- Screw-in foot for a camera slider's leg: it grips the floor and sets the height.
- Datum: the flat end of the leg, 17 mm across.
- The leg has an M8 thread, 19 mm deep. The stem is a standard M8 × 20 hexagon bolt with a head 13 mm across flats and 5.3 mm high.
- At least 8 mm of adjustment is needed, with 8 mm of thread still engaged.
- The leg stands anywhere from plumb to 30° off it, and the foot must meet the floor equally well throughout.
- Load: 46 N per foot.
- It is turned by fingers, so the stem must turn with it.
- Used on studio floors and outdoors, in the wet.
- 20,000 a year.

Rubber is moulded straight over the bolt's head. The hexagon carries the fingers' torque, and the degreased, primed steel bonds to the rubber, so there is nothing to come loose. EPDM grips the floor and stands weather.

The outside is 17 mm across, to match the leg, and 16 mm long. Its end is a full hemisphere of 8.5 mm radius, so the contact is the same at any leg angle.

The head starts 3 mm inside the flat face. That rubber locks behind the head, and 17 mm of the stem is left showing. Screwed out 9 mm, the foot still has 8 mm in the thread. Below the head 7.7 mm of rubber remains to cushion the load, and about 1 mm covers the hexagon's corners.

There is no stop, so the foot can be screwed right out, which also makes it easy to replace.

CAD program (CadQuery, mm):

```python
"""Foot. Moulded over the primed hexagon head of its stem, which turns with it; z = 0 is the face toward the leg."""

import cadquery as cq

FOOT_D, FOOT_LENGTH = 17, 16
STEM_D = 8
STEM_LENGTH = 20
STEM_SUNK = 3
STEM_FLATS = 13
STEM_HEAD_H = 5.3


def turned(points):
    """A solid of revolution about Z through the points (radius, z)."""
    return cq.Workplane("XZ").polyline(points).close().revolve(360, (0, 0, 0), (0, 1, 0))


def shank(d, length):
    return turned([(0, 0), (0, -length), (0.38 * d, -length), (d / 2, 0.12 * d - length), (d / 2, 0)])


def hexagon(flats, height, bevel):
    """The body of a nut or a bolt's head, on z = 0."""
    reach = 0.58 * flats
    return (
        cq.Workplane("XY")
        .polygon(6, flats, circumscribed=True)
        .extrude(height)
        .rotate((0, 0, 0), (0, 0, 1), 30)
        .intersect(turned([(0, 0), (flats / 2, 0), (reach, bevel), (reach, height - bevel), (flats / 2, height), (0, height)]))
    )


def make_foot_stem():
    return shank(STEM_D, STEM_LENGTH).union(hexagon(STEM_FLATS, STEM_HEAD_H, 0.8))


r = FOOT_D / 2
foot = (
    cq.Workplane("XZ")
    .moveTo(0, FOOT_LENGTH)
    .lineTo(0, 0)
    .lineTo(r - 0.6, 0)
    .lineTo(r, 0.6)
    .lineTo(r, FOOT_LENGTH - r)
    .tangentArcPoint((0, FOOT_LENGTH), relative=False)
    .close()
    .revolve(360, (0, 0, 0), (0, 1, 0))
    .cut(make_foot_stem().translate((0, 0, STEM_SUNK)))
)

result = foot
```
